If someone leading a pallet truck by its tiller gets pinned against a wall, the end of the tiller meets their body first. There we need a pad that works a switch and sends the truck away from them.

Datum is the middle of the pad's underside.
- The switch has two 8 mm guide rods, at 18 right and 11 front, and at 18 left and 11 rear. They reach 12 mm up into the pad, with M4 threads in their ends.
- The stroke is 2 mm, straight along the rods; the tiller head's end, 94 x 64, lies 5 below.

It must be found without looking, press without hurting, and take a shove of 500 N. 200 a year.

At 92 x 66 the pad is about as large as the tiller's end, so that a body can't miss it, and it stands 36 high. Corners of radius 20 and a top edge rounded by 14 leave nothing sharp to press into someone. It is red.

It is moulded in ABS as an open shell with walls of 3 mm. The sides lean by 6° and everything opens up or down, so the mould needs no slides.

Two bosses inside take the guide rods in sockets of 8.5 mm, 12 deep. With the rods apart on a diagonal, a push near any edge tilts the pad less than a single rod would allow. Above each rod 4 mm of plastic carries the push. 500 N on the two chamfered rod ends is about 11 MPa, which ABS bears.

M4 screws hold the pad from above, their heads 16 mm deep in wells where no one feels them.

The part in build123d (millimetres):

```python
"""Belly pad."""

from build123d import *

SIDES = (-1, 1)
UP = (0, 0, 1)
RIGHT = (1, 0, 0)
BACK = (0, 1, 0)
ON = (Align.CENTER, Align.CENTER, Align.MIN)
CLEAR = {3: 3.4, 4: 4.5, 5: 5.5, 6: 6.6, 8: 9, 10: 11, 12: 13.5}  # clearance holes
HEAD_T = 3
BELLY_STEM = 8
BELLY_STEMS = [(s * 18, -s * 11) for s in SIDES]
BELLY_SEAT = 16


def at(x, y, z, way=UP, across=None):
    """The place whose z axis points along way."""
    return Plane((x, y, z), x_dir=across or (BACK if abs(Vector(way).X) > 0.9 else RIGHT), z_dir=way).location


def outline(*corners):
    """A face through (x, y) corners; a third number rounds that corner."""
    with BuildSketch() as sketch:
        Polygon(*[c[:2] for c in corners], align=None)
        for c in corners:
            if len(c) > 2 and c[2]:
                fillet(sketch.vertices().sort_by_distance((c[0], c[1], 0))[0], c[2])
    return sketch.sketch


def window(x0, y0, x1, y1, r=0):
    return outline((x0, y0, r), (x1, y0, r), (x1, y1, r), (x0, y1, r))


def holes(d, *points, mode=Mode.SUBTRACT):
    with Locations(*points):
        Circle(d / 2, mode=mode)


def bores(d, depth, *places):
    """Flat-bottomed holes, each from its place inward."""
    with Locations(*places):
        Cylinder(d / 2, depth, align=(Align.CENTER, Align.CENTER, Align.MAX), mode=Mode.SUBTRACT)


def belly_body(wall):
    with BuildPart() as body:
        extrude(window(wall - 46, wall - 33, 46 - wall, 33 - wall, 20 - wall), 36 - wall, taper=6)
        fillet(body.edges().group_by(Axis.Z)[-1], 14 - wall)
        with Locations(*[(x, y, 0 if wall else BELLY_SEAT) for x, y in BELLY_STEMS]):
            Cone(*((6.7, 7.2, 36) if wall else (3.9, 4.3, 25)), align=ON, mode=Mode.SUBTRACT)  # bosses, and the screws' wells in them
    return body.part


outside, inside = belly_body(0), belly_body(HEAD_T)
with BuildPart() as pad:
    add(outside)
    add(inside, mode=Mode.SUBTRACT)
    with BuildSketch():
        holes(BELLY_STEM + 0.5, *BELLY_STEMS, mode=Mode.ADD)
    extrude(amount=BELLY_SEAT - 4, taper=0.5, mode=Mode.SUBTRACT)
    bores(CLEAR[4], 5, *[at(x, y, BELLY_SEAT) for x, y in BELLY_STEMS])

result = pad.part
```
